Two electronic units need a shelf above a caster in the corner of our vehicle. Plan positions are from a point near the caster, X forward, Y left.
- Four M4 spacers, 20 high, at X = ±50, Y = 25 and -47, stand on a flat casting. Heights are from that casting.
- The caster's M16 stem comes up at -7, -3 and reaches 19; its nut, 24 across flats, reaches 18.
- Converter, 300 g, 80 x 50: M4 screws at 43, 44 and -49, 44.
- Safety controller, 220 g, 80 x 66: M4 screws at 33, -17 and -23, -17, passing down through its case.

Both units must be replaceable from above, because nobody can reach under the shelf once it is in place. Floor joints shake it all day. 200 a year.

Half a kilogram on four spacers asks for little strength, but a flat thin sheet would drum as the vehicle crosses joints. So I take 5052-H32 sheet, 2 mm thick, laser cut 120 wide, and turn its two ends down to a depth of 14, 150 apart. The lips stiffen it along X, where the spacers stand 100 apart, and end 8 mm above the casting. The middle stays flat and clears the caster's stem by 1 mm.

Four holes of 4.5 let M4 screws into the spacers from above. The four holes for the units are 5.4, for self-clinching M4 nuts pressed in from below: the thread stays with the tray, and a unit can be changed with one driver. The nearest nut is about 21 mm from the stem's axis, outside the caster's own nut.

The bends have an inner radius of 2, equal to the sheet, which this temper takes.

The model, in OpenSCAD:

```openscad
// Control tray. Its origin is the brief's point in plan, and z = 0 is the underside of the sheet, 20 above the casting.

$fn = 96;
eps = 0.01;

SIDES = [1, -1];  // left, right
CLEAR_4 = 4.5;
SHEET_T = 2;
UNIT_BOLT = 46;
SAFETY_HOLES = [for (s = SIDES) [s * 28, 0]];  // through its case
TRAY_X = -275;
TRAY_Y = 278;
TRAY = [120, 150, 14];
// middles of the two units, from the vehicle's centre; the brief's point is at -275, -278
CONVERTER_AT = [-278, -234];
SAFETY_AT = [-270, -295];

function corners(x, y, centre = [0, 0]) = [for (i = SIDES, j = SIDES) centre + [i * x, j * y]];

TRAY_BOLTS = corners(50, 36, [TRAY_X, 289]);
SAFETY_BOLTS = [for (p = SAFETY_HOLES) SAFETY_AT + p];
CONVERTER_BOLTS = [for (s = SIDES) CONVERTER_AT + [s * UNIT_BOLT, 0]];

CLINCH_4 = 5.4;  // self-clinching nuts: hole
CONTROL_BOLTS = concat(CONVERTER_BOLTS, SAFETY_BOLTS);

side = -1;

length = TRAY[0];
width = TRAY[1];
lip = TRAY[2];
t = SHEET_T;
x = width / 2;

// An outline from bottom to top, x to either side, with its upper corners rounded.
module arch(x, bottom, top, r) {
    hull() {
        for (s = SIDES)
            translate([s * (x - r), top - r]) circle(r);
        translate([-x, bottom]) square([2 * x, 1]);
    }
}

module section() {
    difference() {
        arch(x, t - lip, t, 2 * t);
        arch(x - t, t - lip - eps, 0, t);
    }
}

module rod(d, z0, z1, at = [0, 0]) {
    translate([at[0], at[1], z0]) cylinder(d = d, h = z1 - z0);
}

// Holes of the tray, from its middle: for its spacers, and for pressed-in nuts.
module tray_holes() {
    translate([-TRAY_X, -side * TRAY_Y, 0]) {
        for (p = TRAY_BOLTS)
            rod(CLEAR_4, -eps, t + eps, [p[0], side * p[1]]);
        for (p = CONTROL_BOLTS)
            rod(CLINCH_4, -eps, t + eps, p);
    }
}

difference() {
    rotate([90, 0, 90])
        linear_extrude(height = length, center = true) section();
    tray_holes();
}
```
